- Gives a firm thread in a thin-walled tube, for the plate that keeps a heavy roll from sliding off its rack.
- Tube: 40 × 40 mm, 3 mm wall, mild steel, lying across the rack. A 16 mm hole goes straight through both walls.
- Stop plate: 8 mm thick, flat on the tube's outer face, held by an M8 × 20 screw at each of two such places.
- Load: a 545 kg roll at 2.1 m/s² pushes the plate's upper part outwards with 1.1 kN. The plate levers on the tube's lower edge, and each screw is pulled with about 2.7 kN.
- The inner face of the tube must stay flush, as the roll's end is close.
- The rack is coated after it is made up.
- Quantity: 1,200 a year.

A thread cut in the 3 mm wall would have little more than two turns, and a bolt through both walls would draw them together. A solid boss through the whole tube solves both: it is welded at both walls and keeps them apart.

It is sawn from bright S235 bar, which welds well to the tube. The bar is 5/8 inch, 15.875 mm. It slips into the 16 mm holes with 0.125 mm of play, where 16 mm bar would bind, and needs no turning.

The length is 40 mm, the tube's own width, so both ends lie flush once their welds are ground flat. Fused 1 mm deep round the bar's 50 mm, one weld alone carries the 2.7 kN at 54 MPa.

The M8 thread is 16 deep. The screw reaches 20 − 8 = 12 mm into it, one and a half diameters. A pull of 2.7 kN on the screw's 36.6 mm² is 74 MPa. The drilled hole ends 20 mm down, so the inner end stays closed. Round the thread 3.9 mm of steel remains.

The model, in build123d:

```python
"""Stop boss."""

import math
from build123d import *

PITCH = {3: 0.5, 4: 0.7, 5: 0.8, 6: 1, 8: 1.25, 10: 1.5, 12: 1.75}
TUBE = 40
STOP_BOSS_D = 15.875
STOP_BOSS_THREAD = 16
HIGH = (Align.CENTER, Align.CENTER, Align.MAX)
UP = (0, 0, 1)
RIGHT = (1, 0, 0)
REAR = (0, 1, 0)


def at(x=0, y=0, z=0, up=UP, along=None):
    """A place whose z points along up, and its x along the given way."""
    return Location(Plane((x, y, z), x_dir=along or (REAR if abs(up[0]) == 1 else RIGHT), z_dir=up))


def pilot_depth(d, depth):
    return depth + math.ceil(2.5 * PITCH[d])


def blind_threads(points, d, depth, place):
    """Tapped to a depth, with the tap drill's hole beyond."""
    with Locations(*[place * Location((x, y, 0)) for x, y in points]):
        Cylinder(d / 2, depth, align=HIGH, mode=Mode.SUBTRACT)
        Cylinder(round(d - PITCH[d] + 0.01, 1) / 2, pilot_depth(d, depth), align=HIGH, mode=Mode.SUBTRACT)


with BuildPart() as boss:
    Cylinder(STOP_BOSS_D / 2, TUBE, align=HIGH)
    blind_threads([(0, 0)], 8, STOP_BOSS_THREAD, at())

result = boss.part
```
